This part joins the driven rear wheel of a small solar car to its gear case. Datum: wheel axis at the car's centre plane; x toward the drum axis, y square to it and upward, z outward; mm.

- Gear case: flat face at z 14.7. A round boss, 4.3 across, stands out to z 16.3 at (13.8, 2.4); a 1.4 screw enters at (6.8, 9.2).
- Drum end: also at z 14.7, axis at (29.6, 0), with a 1.8 hole at (34.2, 3.1).
- Gear on the boss's axis: 14 across, starts at z 16.45, open to fingers and dust.
- Wheel axle: 2 across, turning; its 2.8 head bears outward at z 10.9. The wheel's hub starts at z 16.45.
- Spacer toward the other leg: bore 5.33, end face at z 10.5, seat 3 deep.
- Load: 5.6 N upward at the wheel's middle, z 22.5.
- Needed: 100,000 a year, for 0 to 60 °C.

Between the case at 14.7 and the gear at 16.45 there is room only for a plate, so the leg is one, 1.5 mm thick. It is moulded in ABS and parted at the face that lies on the case.

The wheel load acts 6.2 mm outside the bearing. The bearing is therefore a boss that runs inward and gives 5.25 mm of bore, 2.15 across. The boss ends in a 5.4 mm spigot, pressed 3 mm into the spacer with 0.07 of interference, and its hollow hides the axle's head.

The case's boss centres the plate, a 1.7 mm peg at the drum stops it turning, and the screw clamps it. Behind the gear the plate widens to 16.6 mm across, 1.3 beyond the tooth tips all round, which backs the open teeth. A collar 0.1 mm high takes the wheel hub's thrust, so that the hub does not rub on the plate.

The model, in build123d:

```python
"""Left leg. A plate that is screwed on the gear case and backs the drive gear, whose rim and outer face stay open.

It is drawn with z outward and mirrored at the end: in the finished solid outward is -z, and the case's face lies at z -14.7."""

from math import acos, atan2, cos, degrees, hypot, radians, sin, tan
from build123d import *

TRACK = 45
LEG_LENGTH, LEG_ANGLE = 29.6, 32  # rear axle to drum axis
WALL = 1.2
DRAFT = 0.6
PEG_D, PEG_PLAY = 1.8, 0.1  # the peg only locates; the screw holds the leg
PLAY = 0.15
FLOAT = 0.15  # end float on each side
LEAD_IN = 0.3
BLEND = 0.4  # on the edges that show
SCREW_CLEAR_D = 1.6
PINION = (0.4, 9, 0.3, 0.02)
COMPOUND_WHEEL = (0.4, 30, -0.3, 0.08)
COMPOUND_PINION = (0.4, 10, 0.3, 0.02)
OUTPUT_GEAR = (0.4, 33, -0.3, 0.08)
DRIVE_GEAR = (0.7, 18, 0, 0.06)
WHEEL_GEAR = (0.7, 22, 0, 0.16)
OUTPUT_ANGLE = 42  # from the rear axle to the output shaft
GEAR_HUB_R = 2.1
JOURNAL_D = 2
STUB_LENGTH = 13
PIN_SEAT = 4
HUB_END = 2.6
CORE_HALF = 14.7
EAR_REACH, EAR_ANGLE, EAR_R = 9.7, 168, 1.8  # screw post beside the output gear
BOSS_R = 2.2
LEG_END = 18.5
RING_R, RING_BORE_R, RING_FACE, NECK_WIDTH = 6.7, 4.3, 17.5, 5.6
RING_PEG_R, RING_PEG_ANGLE, RING_PEG_LENGTH = 5.5, 124, 2.2
GUARD_R, LEFT_PLATE, LEFT_NECK_START = 8.3, 1.5, 21.5
HOUSING_HALF = 10.5
SPUD_R = 2.7
SPUD_LENGTH = 3
SHOULDER_R = 3.3
HEAD_ROOM_R = 1.6


def polar(radius, angle, at=(0, 0)):
    return (at[0] + radius * cos(radians(angle)), at[1] + radius * sin(radians(angle)))


def turned(point, angle, at=(0, 0)):
    return polar(point[1], angle + 90, polar(point[0], angle, at))


def bearing(start, end):
    return degrees(atan2(end[1] - start[1], end[0] - start[0]))


def centres(first, second):
    return first[0] * (first[1] + second[1]) / 2


MOTOR = (0, 0)
AXLE = polar(LEG_LENGTH, LEG_ANGLE + 180)
OUTPUT = polar(centres(DRIVE_GEAR, WHEEL_GEAR), OUTPUT_ANGLE, AXLE)
FIRST_SPAN, SECOND_SPAN, TRAIN_SPAN = centres(PINION, COMPOUND_WHEEL), centres(COMPOUND_PINION, OUTPUT_GEAR), hypot(*OUTPUT)
MOTOR_ANGLE = bearing(MOTOR, OUTPUT) - degrees(acos((FIRST_SPAN**2 + TRAIN_SPAN**2 - SECOND_SPAN**2) / (2 * FIRST_SPAN * TRAIN_SPAN)))
OUTPUT_ON_LEG = polar(centres(DRIVE_GEAR, WHEEL_GEAR), OUTPUT_ANGLE - LEG_ANGLE)
RING_PEG = polar(RING_PEG_R, MOTOR_ANGLE - RING_PEG_ANGLE)
EAR_ON_LEG = polar(EAR_REACH, EAR_ANGLE - LEG_ANGLE, OUTPUT_ON_LEG)
LEFT_FACE = CORE_HALF + LEFT_PLATE
LEFT_THRUST = LEFT_FACE + 0.1
AXLE_TIP = PIN_SEAT - HUB_END  # beyond the wheel's middle
STUB_HEAD = TRACK / 2 + AXLE_TIP - STUB_LENGTH
UP = (Align.CENTER, Align.CENTER, Align.MIN)


def level(z):
    return Plane.XY.offset(z)


def post(at, radius, start, end, mode=Mode.ADD, taper=0):
    """A round boss or hole along z, which narrows by taper from start to end."""
    with Locations(Plane((*at, start), z_dir=(0, 0, end - start))):
        if taper:
            Cone(radius, radius - abs(end - start) * tan(radians(taper)), abs(end - start), align=UP, mode=mode)
        else:
            Cylinder(radius, abs(end - start), align=UP, mode=mode)


def peg(at, radius, start, end):
    """A peg along z with a lead-in at its end."""
    neck = end - LEAD_IN if end > start else end + LEAD_IN
    post(at, radius, start, neck)
    post(at, radius, neck, end, taper=30)


def bore(at, diameter, mouth, end):
    """A hole along z with a lead-in at its mouth."""
    post(at, diameter / 2, mouth, end, Mode.SUBTRACT)
    post(at, diameter / 2 + LEAD_IN * tan(radians(30)), mouth, mouth + (LEAD_IN if end > mouth else -LEAD_IN), Mode.SUBTRACT, 30)


def leg_ring(neck_start):
    """The ring that lies on the end of the grey drum, with its neck and peg."""
    with BuildPart() as ring:
        with BuildSketch(level(CORE_HALF)):
            with Locations((neck_start, 0)):
                Rectangle(LEG_LENGTH - neck_start, NECK_WIDTH, align=(Align.MIN, Align.CENTER))
            with Locations((LEG_LENGTH, 0)):
                Circle(RING_R)
        extrude(amount=RING_FACE - CORE_HALF)
        post((LEG_LENGTH, 0), RING_BORE_R, CORE_HALF, RING_FACE, Mode.SUBTRACT, DRAFT)
        fillet(ring.faces().sort_by(Axis.Z)[-1].edges(), BLEND)
        with BuildSketch(level(CORE_HALF)):  # coring
            start, end = neck_start + WALL, LEG_LENGTH - RING_BORE_R - WALL
            with Locations(((start + end) / 2, 0)):
                RectangleRounded(end - start, NECK_WIDTH - 2 * WALL, 0.4)
        extrude(amount=RING_FACE - CORE_HALF - WALL, mode=Mode.SUBTRACT)
        peg(turned(RING_PEG, -LEG_ANGLE, (LEG_LENGTH, 0)), (PEG_D - PEG_PLAY) / 2, CORE_HALF, CORE_HALF - RING_PEG_LENGTH)
    return ring.part


spud_end = HOUSING_HALF - SPUD_LENGTH
with BuildPart() as leg:
    with BuildSketch(level(CORE_HALF)):
        SlotCenterPoint((OUTPUT_ON_LEG[0] / 2, OUTPUT_ON_LEG[1] / 2), OUTPUT_ON_LEG, 2 * SHOULDER_R)
        with Locations(OUTPUT_ON_LEG):
            Circle(GUARD_R)
            Circle(BOSS_R, mode=Mode.SUBTRACT)
        with Locations(EAR_ON_LEG):
            Circle(EAR_R + 0.6)
            Circle(SCREW_CLEAR_D / 2, mode=Mode.SUBTRACT)
        with Locations((LEG_END, 0)):
            Rectangle(LEFT_NECK_START - LEG_END, NECK_WIDTH, align=(Align.MIN, Align.CENTER))
    extrude(amount=LEFT_PLATE)
    add(leg_ring(LEFT_NECK_START))
    post((0, 0), SHOULDER_R, CORE_HALF, HOUSING_HALF, taper=DRAFT)
    peg((0, 0), SPUD_R, HOUSING_HALF, spud_end)
    post((0, 0), GEAR_HUB_R, LEFT_FACE, LEFT_THRUST)
    post((0, 0), HEAD_ROOM_R + 0.05, spud_end, STUB_HEAD + FLOAT, Mode.SUBTRACT, DRAFT)
    bore((0, 0), JOURNAL_D + PLAY, STUB_HEAD + FLOAT, LEFT_THRUST)
    mirror(about=Plane.XY, mode=Mode.REPLACE)

result = leg.part
```
